- This piece connects a robot's forearm tube to the housing of its first wrist joint.
- Datum: the end face of the housing's sleeve; the tube lies on the plus side.
- Sleeve: 69 mm bore, 8 mm deep, with a floor that has a 63 mm opening. Eight radial holes for M3 lie 3.7 mm inside it, at 30°, 67.5° and then every 45°. The screws' tips reach in to 29.3 mm from the axis.
- A flat rubber ring is stretched over the sleeve and its screws, on 75 mm. It reaches to +0.4 mm and needs a seat of the same diameter there, to shut the gap at the sleeve's end.
- Tube: 75 mm outside, starts at +1.7 mm, bored to 70.5 mm for 31 mm. Its keyway, at 180°, is 3 mm wide and takes a DIN 6885 A 3 × 3 × 16 key.
- Wires with their plugs pass through the middle.
- Peak load 40 N m, in bending or twist: there a braked wrist joint slips. Its motor gives up to 28 N m.
- 6,000 a year

Both neighbours are round, so this is a turned ring with a plug at one end and a spigot at the other, made from 6061 tube to save chips.

The plug is 68.96 mm across and 8 mm long, and seats on the sleeve's floor. The collar stays 0.2 mm off the sleeve so that the two can't fight over the stop. The plug's wall is 7 mm thick, which gives the M3 screws about 5 mm of thread and keeps their tips out of the 55 mm bore.

The spigot is bonded into the tube over 30 mm with a 0.05 mm gap all round. In twist, 40 N m puts only 0.17 MPa on that bond. The key sets the angle while the glue cures; its pocket is 1.8 mm deep and leaves 1.4 mm of the 3.2 mm wall. Beyond the plug the bore opens to 64 mm to save weight.

The model, in CadQuery:

```python
"""Forearm wrist end."""

import cadquery as cq

SLIP = 0.02
EASY = 0.05
PLUG_R = 34.5
PLUG_LENGTH = 8
WRIST_SCREWS, WRIST_SCREW_AT, KEY_SCREW = 8, 3.7, 7.5  # the first screw stands out of step, so that a plug fits one way only
WRIST_SCREW_ANGLES = [(k + 0.5) * 360 / WRIST_SCREWS + KEY_SCREW * (k == 0) for k in range(WRIST_SCREWS)]
FOREARM_TUBE_R = 37.5
FOREARM_TUBE_WALL = 2.5
SPIGOT, TUBE_BORING = 30, 0.25  # the ends are bonded into the tubes, which are bored so much wider for them
KEY = 3
KEY_LENGTH = 16
KEY_SEAT = 1.8
WRIST_COLLAR = 1.7


def spigot_radius(tube_r, wall):
    return tube_r - wall + TUBE_BORING - EASY


def key_seat(tube_r, wall, shoulder):
    """The floor of the key's pocket, in the middle of a spigot."""
    return cq.Plane(
        origin=(-(spigot_radius(tube_r, wall) - KEY_SEAT), 0, shoulder + SPIGOT / 2),
        xDir=(0, 0, 1),
        normal=(-1, 0, 0),
    )


WRIST_KEY = key_seat(FOREARM_TUBE_R, FOREARM_TUBE_WALL, WRIST_COLLAR)


spigot, bore = spigot_radius(FOREARM_TUBE_R, FOREARM_TUBE_WALL), PLUG_R - 7
plug, top = PLUG_R - SLIP, WRIST_COLLAR + SPIGOT
end = (
    cq.Workplane("XZ")
    .polyline([
        (bore, -PLUG_LENGTH + 0.4), (bore + 0.4, -PLUG_LENGTH),
        (plug - 0.6, -PLUG_LENGTH), (plug, -PLUG_LENGTH + 0.6),
        (plug, 0.2), (FOREARM_TUBE_R, 0.2),
        (FOREARM_TUBE_R, WRIST_COLLAR), (spigot, WRIST_COLLAR),
        (spigot, top - 0.8), (spigot - 0.8, top),
        (bore + 4.5 + 0.4, top), (bore + 4.5, top - 0.4),
        (bore + 4.5, 6), (bore, 1),
    ])
    .close()
    .revolve(360, (0, 0), (0, 1))
)

screw_hole = cq.Workplane("YZ", origin=(PLUG_R, 0, -WRIST_SCREW_AT)).circle(1.5).extrude(-8)
for angle in WRIST_SCREW_ANGLES:
    end = end.cut(screw_hole.rotate((0, 0, 0), (0, 0, 1), angle))

arm_key = cq.Workplane(WRIST_KEY).slot2D(KEY_LENGTH, KEY).extrude(KEY)

result = end.cut(arm_key)
```
